The clamping beam of a hand-worked sheet-metal folder is built on one plate that leans back at 45°, fits between end plates 1264 mm apart, and carries a 1270 mm row of removable fingers; 500 are needed a year, for unheated shops. From its lower front edge, 61 mm above the table, the fingers' tails cover 21 mm of the front, with tongues 5 mm wide and 4 mm high that start 8.5 mm up and must let a slackened finger slide sideways; the fingers' backs lie 14 mm behind the front face, and clamps 20 mm thick reach 22 mm up in that plane. An angle bar is welded to the back 45 and 164 mm up, the end plates reach 149 mm up and hang on rods 1350 mm apart, box walls 51 mm (2 in) high must pass underneath, and a full fold pushes up with 29 kN.

At mid-span the beam carries 29,000 × (1350 / 4 − 1270 / 8) = 5.2 kN m. The plate is S355, 165 x 36 mm, and the angle bar stiffens it into a box.

At full thickness, the lower back corner would hang 35 mm above the table and stop a 51 mm wall. I mill the back away over 23 mm and leave a lip 14 mm thick, which raises the lowest point to 50.9 mm. The sheet under the fingers lifts the beam by its own thickness as well, so a 51 mm wall passes. The lip's back is then level with the fingers' backs, and the 22 mm step keeps the clamps from turning.

A groove 6 x 4.5 mm holds the tongues with 0.5 mm of play all round. 

From 56 mm up, the back corners of both ends are bevelled by 18 mm for a deep butt weld to the end plates. The plate is flame-cut; face, groove and lip are milled once the angle is on, while cutters can still run off both ends.

CAD program (build123d, mm):

```python
"""Beam plate. Its face on z = 0, and on y = 0 the edge of the lip, which the fingers' shoulders bear on."""

from build123d import *

SIDES = (-1, 1)  # left, right
COVE_R = 1  # in the floor corners of the groove
TOOL_T = 14  # thickness of a finger's tail
FINGER_T = 28
FINGER_SHOULDER = 100
KEY_AT, KEY_W, KEY_H, KEY_PLAY = 108.5, 5, 4, 0.5
BEAM_L, BEAM_W, BEAM_T, BEAM_CORNER, BEAM_EDGE = 1264, 165, 36, (25, 18), 1
BEAM_LIP_L, BEAM_LIP_T, BEAM_LIP_R = 23, FINGER_T - TOOL_T, 2  # the wall behind it keeps the clamps from turning
KEYWAY_AT, KEYWAY_W, KEYWAY_DEEP = KEY_AT - KEY_PLAY - FINGER_SHOULDER, KEY_W + 2 * KEY_PLAY, KEY_H + KEY_PLAY
END_BEVEL, END_BEVEL_AT = 18, 56  # in the plate's back, for the butt weld to each beam end


def corners(sketch, *points):
    return [sketch.vertices().sort_by_distance((*point, 0))[0] for point in points]


def beam_outline():
    half, (run, drop) = BEAM_L / 2, BEAM_CORNER
    with BuildSketch() as outline:
        Polygon((-half, 0), (half, 0), (half, BEAM_W - drop), (half - run, BEAM_W), (run - half, BEAM_W), (-half, BEAM_W - drop), align=None)
    return outline.sketch


with BuildPart() as plate:
    extrude(beam_outline(), -BEAM_T)
    chamfer(plate.edges().group_by(Axis.Y)[0].sort_by(Axis.Z)[-1], BEAM_EDGE)  # clears the fingers' root radius
    with BuildSketch(Plane.YZ) as rebate:
        with Locations((BEAM_LIP_L, -BEAM_LIP_T)):
            Rectangle(BEAM_LIP_L, BEAM_T, align=Align.MAX)
        fillet(corners(rebate, (BEAM_LIP_L, -BEAM_LIP_T)), BEAM_LIP_R)
    extrude(amount=BEAM_L / 2, both=True, mode=Mode.SUBTRACT)
    with BuildSketch(Plane.YZ):  # the groove that the fingers hang in
        with Locations((KEYWAY_AT, 0)):
            RectangleRounded(KEYWAY_W, 2 * KEYWAY_DEEP, COVE_R, align=(Align.MIN, Align.CENTER))
    extrude(amount=BEAM_L / 2, both=True, mode=Mode.SUBTRACT)
    with BuildSketch(Plane.XZ.offset(-END_BEVEL_AT)):
        with Locations(*[(s * BEAM_L / 2, -BEAM_T) for s in SIDES]):
            RegularPolygon(END_BEVEL, 4)
    extrude(amount=-BEAM_W, mode=Mode.SUBTRACT)

result = plate.part
```
